A gripper jaw turns on this pin, which is fixed in the two walls of a housing. Measured from the floor of its bore, where a 6.8 mm hole runs on to the back face for pressing the pin out:

- 0 to 18 mm: rear wall, bore 9.97 mm.
- 18 to 40 mm: the jaw, with two composite bushes of 10.00 mm bore, each 10 mm long. Play there should be about 0.01 mm.
- 40 to 60 mm: front wall, bore 9.97 mm, open at the front face. The pin goes in from here and must not stand out.
- An M6 set screw with a flat end, at most 4.8 mm across, comes in at right angles at 50 mm to secure the pin. The pin's angle is not controlled when it is fitted.

The jaw loads the pin with up to 8 kN and swings 2 million times a year. Make 1,200 a year.

The pin is a bending bar and a bearing surface at once. With 8 kN spread over the 22 mm gap, bending is about 8,000 × 22/8 ÷ 98 = 224 MPa, so hardened 100Cr6 has ample strength and wears slowly in the bushes.

It is turned from bar, hardened, ground centreless to 9.99 mm and sorted in 0.005 mm steps to match the bushes. That size gives 0.01 mm play in the jaw and 0.02 mm of press in the walls.

The length of 59.8 mm leaves the end 0.2 mm below the front face. A 1.5 mm lead at 15° starts the press fit.

A groove 9 mm in diameter at the root, with a 5.5 mm wide floor, runs all round at 50 mm. The set screw therefore finds it at any angle. The groove lies inside the front wall, away from the bending in the gap.

CAD program (FreeCAD, mm):

```python
"""Pivot pin. Its lead at z = 0."""

import math
import FreeCAD as App
import Part
from FreeCAD import Vector

EDGE = 0.4  # broken edge
MATCHED_PLAY = 0.01  # off the pin, which is graded to its bushes
DEPTH = 62  # of the housing, from front face to back face
PIVOT_D = 10
PIVOT_HOLE_DEPTH = DEPTH - 2  # the pin is pressed through both walls down to its floor
COVER_SCREW_Y = 21
PIVOT_L, PIVOT_LEAD, PIVOT_LEAD_ANGLE = PIVOT_HOLE_DEPTH - 0.2, 1.5, 15
LOCK_GROOVE_D, LOCK_GROOVE_W, LOCK_GROOVE_FLANK = 9, 5.5, 1.2  # all round the pin, so that the set screw finds it at any turn

LOCK_GROOVE_AT = PIVOT_HOLE_DEPTH - DEPTH / 2 + COVER_SCREW_Y
PIVOT_LEAD_DROP = PIVOT_LEAD * math.tan(math.radians(PIVOT_LEAD_ANGLE))

r, floor = (PIVOT_D - MATCHED_PLAY) / 2, LOCK_GROOVE_W / 2
profile = Part.makePolygon([
    Vector(0, 0, 0),
    Vector(r - PIVOT_LEAD_DROP, 0, 0),
    Vector(r, 0, PIVOT_LEAD),
    Vector(r, 0, LOCK_GROOVE_AT - floor - LOCK_GROOVE_FLANK),
    Vector(LOCK_GROOVE_D / 2, 0, LOCK_GROOVE_AT - floor),
    Vector(LOCK_GROOVE_D / 2, 0, LOCK_GROOVE_AT + floor),
    Vector(r, 0, LOCK_GROOVE_AT + floor + LOCK_GROOVE_FLANK),
    Vector(r, 0, PIVOT_L - EDGE),
    Vector(r - EDGE, 0, PIVOT_L),
    Vector(0, 0, PIVOT_L),
    Vector(0, 0, 0),
])
pin = Part.Face(profile).revolve(Vector(0, 0, 0), Vector(0, 0, 1), 360)

result = pin
Part.show(result)
```
